- A level ring that hangs under a drone and carries a payload tube, a release gate and its catch.
- Datum: ring centre, x forward, bearings from x.
- Hung from six 10 mm rods, tapped M4 in their ends, on a 165 mm radius, at 20° + 60° steps.
- Tube: 268 mm outside, bonded in.
- Gate fork: M4 at x = -142, y = ±20. It pulls down with 425 N in a 3 g landing.
- Catch bracket: 32 mm wide, front at x = 145.5, M4 at x = 152, y = ±11.5. It pulls down with 458 N.
- The catch's hook passes through the ring's plane at x = 138 to 144, and swings between y = 9 and 37.
- Rangefinder: M3 at bearing -50°, radius 168, 8 mm to each side. Antenna: M6 at 87°, radius 160.
- Outdoors. 120 a year.

Everything here mounts on one plane, so a flat ring cut by water jet does the whole job in a single operation, holes included. A laser's heat would soften the edges of the 7075 that the ring needs, and could leave fine cracks in them. It is 354 mm across with a 268.4 mm bore, which leaves 0.2 mm a side for the tube's adhesive.

A notch in the bore, out to x = 145.2 and from y = -9 to 40, lets the hook swing. It also makes the weakest place. The bracket hangs between two rods, and the nearer one takes about 299 N of the 458. At the bracket's edge, 40 mm from that rod, this is 12 N m on a section 31 x 3 mm, or about 260 MPa. That is over the 240 MPa of 6061-T6, so the ring is 7075-T6, with 480. Anodising protects it.

The rods' holes keep almost 10 mm of metal to the rim.

The part in CadQuery (millimetres):

```python
"""Tube flange."""

import math
import cadquery as cq

CLEAR = {3: 3.4, 4: 4.5, 5: 5.5, 6: 6.6}
SILO_SEAT = 268.4
FLANGE_T = 3
FLANGE_D = 354
ROD_R = 165
ROD_START = 20
BLOCK_BOLT = (-142, 20)
HOOK_X = 138
HOOK_T = 6
HOOK_HUB = 9
HOOK_PLAY = 0.5
HOOK_ROOM = 40
BRACKET_X = HOOK_X + HOOK_T + HOOK_PLAY + 1
BRACKET_BOLT = (6.5, 11.5)
FINDER_BEARING, FINDER_BOLT, WHIP_BEARING, WHIP_R = -50, (168, 8), 87, 160


def polar(bearing, r, t=0):
    """The point r along a bearing and t to its left."""
    a = math.radians(bearing)
    return r * math.cos(a) - t * math.sin(a), r * math.sin(a) + t * math.cos(a)


RODS = [polar(ROD_START + 60 * k, ROD_R) for k in range(6)]
BLOCK_BOLTS = [(BLOCK_BOLT[0], s * BLOCK_BOLT[1]) for s in (-1, 1)]
BRACKET_BOLTS = [(BRACKET_X + BRACKET_BOLT[0], s * BRACKET_BOLT[1]) for s in (-1, 1)]
FINDER_BOLTS = [polar(FINDER_BEARING, FINDER_BOLT[0], s * FINDER_BOLT[1]) for s in (-1, 1)]

# the hook swings here
hook_window = (
    cq.Workplane("XY")
    .box(BRACKET_X - 0.3 - 120, HOOK_ROOM + HOOK_HUB, FLANGE_T, centered=False)
    .edges("|Z and >X")
    .fillet(1.5)
    .translate((120, -HOOK_HUB, 0))
)

flange = (
    cq.Workplane("XY")
    .circle(FLANGE_D / 2)
    .circle(SILO_SEAT / 2)
    .extrude(FLANGE_T)
    .cut(hook_window)
    .faces(">Z")
    .workplane(origin=(0, 0, 0))
    .pushPoints(RODS + BLOCK_BOLTS + BRACKET_BOLTS)
    .hole(CLEAR[4])
    .pushPoints(FINDER_BOLTS)
    .hole(CLEAR[3])
    .pushPoints([polar(WHIP_BEARING, WHIP_R)])
    .hole(CLEAR[6])
)

result = flange
```
